The leg of an ice-landing drone is a sandwich of two thin side plates. This part fills the gap between them along the thigh. Datum: hip axis, x along the thigh, z up, sizes in mm.

- The plates are 2 thick and 14 apart. Their edges lie about 12.5 above and below the centre line at x = 56, narrowing to 10 near the knee at x = 100.
- An M2.5 screw with a nut clamps the plates at (91, 0).
- A leg root fills the gap up to x = 56.
- The shin's filler begins at the knee, on a face square to the shin, which bends 27 degrees down. Its lower corner reaches back to x = 94.8.
- A foot load of 100 N bends the plates edgewise. They must not buckle or close up under the screw.
- Every gram on the leg counts. Wet and icy.
- Quantity: twelve a year.

The plates carry the bending, so this part only has to keep them 14 mm apart and support their edges. A solid block would do that with far too much weight.

I print it in PA12 from powder as a rim, a web and a boss. The rim is 1.4 mm thick and follows the plates' outline, which puts the support at the edges, where buckling would start. A 1.4 mm web in the middle ties the upper and lower rims together. The pockets on either side are 6.3 mm deep and face the plates. The leg slopes down to the knee and the slots in the plates end at x = 81, so without another outlet about a gram of meltwater would stand beyond them and freeze. The lower rim therefore has a slot 3 mm wide into each pocket, from x = 84 to 92 at y = ±4.5. That is 1 mm clear of the eye, and leaves 1 mm of rim against the plate to support its edge.

Round the screw stands a boss of 7.2 mm, bored 2.7 mm. It runs the full width, so tightening the nut can't pull the plates together.

The core starts against the root at x = 56 and ends at 94.3, about 0.5 mm short of the shin's filler. A small eye with a 2 mm hole sits on a ramp under the knee.

CAD program (build123d, mm):

```python
"""Thigh core."""

import math
from build123d import *

M25_CLEAR = 2.7
THIGH, SHIN, KNEE_BEND = 100, 98, 27
CORE_W = 14
PLATE_START, THIGH_HALF, KNEE_HALF, PLATE_TOE_R = 43, 12.5, 10, 8
ROOT_END = 56
THIGH_SCREW = (91, 0)
THIGH_CORE_END = 94.3
CORE_WALL = 1.4
KNEE_EYE, KNEE_EYE_R, KNEE_RAMP = (89, -12), 3, 10
LARGE_PIVOT = -4


def polar(r, angle):
    return r * math.cos(math.radians(angle)), r * math.sin(math.radians(angle))


def turned(point, angle):
    c, s = polar(1, angle)
    return point[0] * c - point[1] * s, point[0] * s + point[1] * c


def on_shin(along, up=0):
    x, z = turned((along, up), -KNEE_BEND)
    return THIGH + x, z


def outline(points):
    """A polygon; a third number rounds that corner."""
    area = sum(a[0] * b[1] - b[0] * a[1] for a, b in zip(points, points[1:] + points[:1]))
    with BuildSketch(mode=Mode.PRIVATE) as shape:
        Polygon(*[p[:2] for p in (points if area > 0 else points[::-1])], align=None)
        for x, y, radius in (p for p in points if len(p) > 2):
            fillet(shape.vertices().sort_by_distance((x, y, 0))[0], radius)
    return shape.sketch


def side(y):
    """The plane of a hip or leg at y, with x outward and z up; it faces -y."""
    return Plane.XZ.offset(-y)


def leg_outline():
    mitre, end = KNEE_HALF * math.tan(math.radians(KNEE_BEND / 2)), SHIN + LARGE_PIVOT
    with BuildSketch(mode=Mode.PRIVATE) as shape:
        add(outline([(PLATE_START, -THIGH_HALF, 2), (ROOT_END, -THIGH_HALF, 40), (THIGH - mitre, -KNEE_HALF, 12), on_shin(end, -PLATE_TOE_R),
                     on_shin(end, PLATE_TOE_R), (THIGH + mitre, KNEE_HALF, 28), (ROOT_END, THIGH_HALF, 40), (PLATE_START, THIGH_HALF, 2)]))
        with Locations(on_shin(end)):
            Circle(PLATE_TOE_R)
    return shape.sketch


def leg_core(window, screws):
    """A web with a rim and a boss at each screw, cut from the leg's outline."""
    with BuildSketch(mode=Mode.PRIVATE) as rim:
        add(leg_outline())
        add(window, mode=Mode.INTERSECT)
    with BuildSketch(mode=Mode.PRIVATE) as pocket:
        add(rim.sketch)
        offset(amount=-CORE_WALL, kind=Kind.INTERSECTION)
        with Locations(*screws):
            Circle(3.6, mode=Mode.SUBTRACT)
    with BuildPart(mode=Mode.PRIVATE) as core:
        extrude(Plane.XZ * rim.sketch, amount=CORE_W / 2, both=True)
        for s in (-1, 1):
            extrude(side(s * CORE_W / 2) * pocket.sketch, amount=(CORE_W - CORE_WALL) / 2, dir=(0, -s, 0), mode=Mode.SUBTRACT)
        with BuildSketch(Plane.XZ):
            with Locations(*screws):
                Circle(M25_CLEAR / 2)
        extrude(amount=CORE_W, both=True, mode=Mode.SUBTRACT)
    return core.part


with BuildPart() as core:
    add(leg_core(outline([(ROOT_END, -20), (THIGH_CORE_END, -20), (THIGH_CORE_END, 20), (ROOT_END, 20)]), [THIGH_SCREW]))
    x, z = KNEE_EYE
    with BuildSketch(Plane.XZ):  # small eye under the knee, on a ramp
        add(outline([(x - KNEE_RAMP, z + 1.2), (x - 1, z + 0.2 - KNEE_EYE_R), (x, z + 1.2)]))
        with Locations(KNEE_EYE):
            Circle(KNEE_EYE_R)
    extrude(amount=2, both=True)
    with Locations(Location((x, 0, z), (90, 0, 0))):
        Cylinder(1, 4, mode=Mode.SUBTRACT)
    with Locations(*((88, y, -KNEE_HALF) for y in (-4.5, 4.5))):  # drains of the two pockets, through the lower rim beside the eye
        Box(8, 3, 4, mode=Mode.SUBTRACT)

result = core.part
```
